- Closes the lower end of a small hydraulic cylinder at an exoskeleton's ankle, guides its rod, keeps oil in and dirt out.
- Rod: 9.94 mm, hard chromed. Pressure: 210 bar, 225 at the relief valve.
- Barrel, measured inwards from its end face: M20 x 1 thread, 10 mm deep with run-out to 12 mm, then a 19 mm bore, and from about 19 mm on the 18 mm working bore. A 21 x 1.5 O-ring lies in a recess in the end face, whose collar is 28 mm across.
- A 5 mm oil port enters the bore 15 mm from the end face and must stay open.
- The piston must stop with its lower face 15 mm from the end face, so that its seal never reaches the port.
- Both ends of the cylinder hang on spherical bearings, so side load is small.
- Near the floor: dust, splashes. Twelve a year.

The rod slides directly in the gland, so I turn it from phosphor bronze and save a separate bush. Thread, 10 mm bore and seal grooves are cut in one chucking and run true to each other.

A nose reaches 15 mm into the barrel and stops the piston. At 225 bar the piston lands with 254 mm² × 22.5 = 5.7 kN. On the nose's ring, 10 to 15 mm across, that is 58 MPa. The tightest spot lies behind it: between the rod seal's groove and the thread's end only 1.8 mm of bronze carries the nose. Over π × 15 × 1.8 = 85 mm² that is 68 MPa of shear, with some bending on top. So I take drawn bar that yields at 250 MPa or more, about 145 in shear, and not cast bronze. The nose is 15 mm in diameter, which leaves 2 mm all round for oil to reach the port. The thread bears most when the oil below the piston is at 225 bar: it pushes on the gland out to the O-ring's rim, 24 mm across. Less the rod, that is 375 mm² × 22.5 = 8.4 kN. The thread engages over 6 mm; with half of π × 20 × 6 mm² as its shear area it sees roughly 45 MPa, which the bronze holds.

Inside are two grooves: one of 14.9 by 2.2 mm for a stepped rod seal, and one of 14.8 by 3.7 mm near the outside for a wiper. The 27 mm flange closes on the O-ring. Two flats, 22 mm apart, take a spanner.

The model, in build123d:

```python
"""Cylinder gland."""

from math import acos, sin, tan
from build123d import *

BORE = 18
ROD = 10
STROKE = 102
BARREL_END = 163
BORE_END = 36
GLAND_THREAD, GLAND_SPIGOT, GLAND_FLANGE, GLAND_D, GLAND_FLATS = 20, 8, 6, 27, 22
PISTON, PISTON_TOP = 10, BORE_END
ROD_GROOVE = (14.9, 4, 2.2)
WIPER_GROOVE = (14.8, -4.5, 3.7)


def both_sides(half):
    """A whole outline from the half that lies at positive u."""
    return [*half, *[(-u, *rest) for u, *rest in reversed(half)]]


def outline(corners):
    """A sketch through the corners, rounded where a corner has a radius."""
    points = [Vector(*c[:2]) for c in corners]
    if sum(a.cross(b).Z for a, b in zip(points, points[1:] + points[:1])) < 0:
        return outline(corners[::-1])
    turns = []
    for k, (corner, point) in enumerate(zip(corners, points)):
        back, on = (points[k - 1] - point).normalized(), (points[(k + 1) % len(points)] - point).normalized()
        radius, half = corner[2] if len(corner) > 2 else 0, acos(back.dot(on)) / 2
        crown = point + (back + on).normalized() * (radius / sin(half) - radius) if radius else None
        turns.append((point + back * (radius / tan(half)), crown, point + on * (radius / tan(half))))
    with BuildSketch() as sketch:
        with BuildLine():
            for k, (start, crown, end) in enumerate(turns):
                if (turns[k - 1][2] - start).length > 1e-6:
                    Line(turns[k - 1][2], start)
                if crown is not None:
                    ThreePointArc(start, crown, end)
        make_face()
    return sketch.sketch


def oblong(width, height, radius=0, at=((0, 0),)):
    with BuildSketch() as sketch:
        with Locations(*at):
            RectangleRounded(width, height, radius) if radius else Rectangle(width, height)
    return sketch.sketch


def disc(diameter, at=((0, 0),)):
    with BuildSketch() as sketch:
        with Locations(*at):
            Circle(diameter / 2)
    return sketch.sketch


def along(axis, start, end, sketch, mode=Mode.ADD):
    """Extrudes a sketch from start to end on an axis. Its u and v are y and z on "x", x and z on "y", x and y on "z"."""
    plane, way = {"x": (Plane.YZ, Vector(1, 0, 0)), "y": (Plane.XZ, Vector(0, 1, 0)), "z": (Plane.XY, Vector(0, 0, 1))}[axis]
    extrude(Location(way * min(start, end)) * plane.location * sketch, abs(end - start), dir=way, mode=mode)


def cut(axis, start, end, sketch):
    along(axis, start, end, sketch, Mode.SUBTRACT)


def holes(axis, start, end, diameter, at=((0, 0),)):
    cut(axis, start, end, disc(diameter, at))


def turned(axis, profile, at=((0, 0),), mode=Mode.ADD):
    """Revolves a profile of (radius, place on the axis) about each of the lines at."""
    for u, v in at:
        origin, radial, way = {"x": ((0, u, v), (0, 1, 0), (1, 0, 0)), "y": ((u, 0, v), (1, 0, 0), (0, 1, 0)),
                               "z": ((u, v, 0), (1, 0, 0), (0, 0, 1))}[axis]
        plane = Plane(origin, radial, Vector(radial).cross(Vector(way)))
        revolve(plane * outline(profile), Axis(origin, way), mode=mode)


def gland_outside():
    """Its nose ends the stroke before the piston's seal reaches the port."""
    thread, nose = GLAND_THREAD / 2, BARREL_END - PISTON_TOP - PISTON - STROKE
    return [(ROD / 2, nose), (BORE / 2 - 1.5, nose), (BORE / 2 - 1.5, GLAND_SPIGOT), (thread - 0.7, GLAND_SPIGOT), (thread, GLAND_SPIGOT - 0.7), (thread, 2),
            (thread - 0.7, 2), (thread - 0.7, 0), (GLAND_D / 2, 0), (GLAND_D / 2, -GLAND_FLANGE), (ROD / 2, -GLAND_FLANGE)]


with BuildPart() as gland:
    turned("z", gland_outside())
    for diameter, flank, width in (ROD_GROOVE, WIPER_GROOVE):
        holes("z", flank, flank + width, diameter)
    cut("z", -GLAND_FLANGE, -1.5, oblong(6, GLAND_D, 0, both_sides([(GLAND_FLATS / 2 + 3, 0)])))

result = gland.part
```
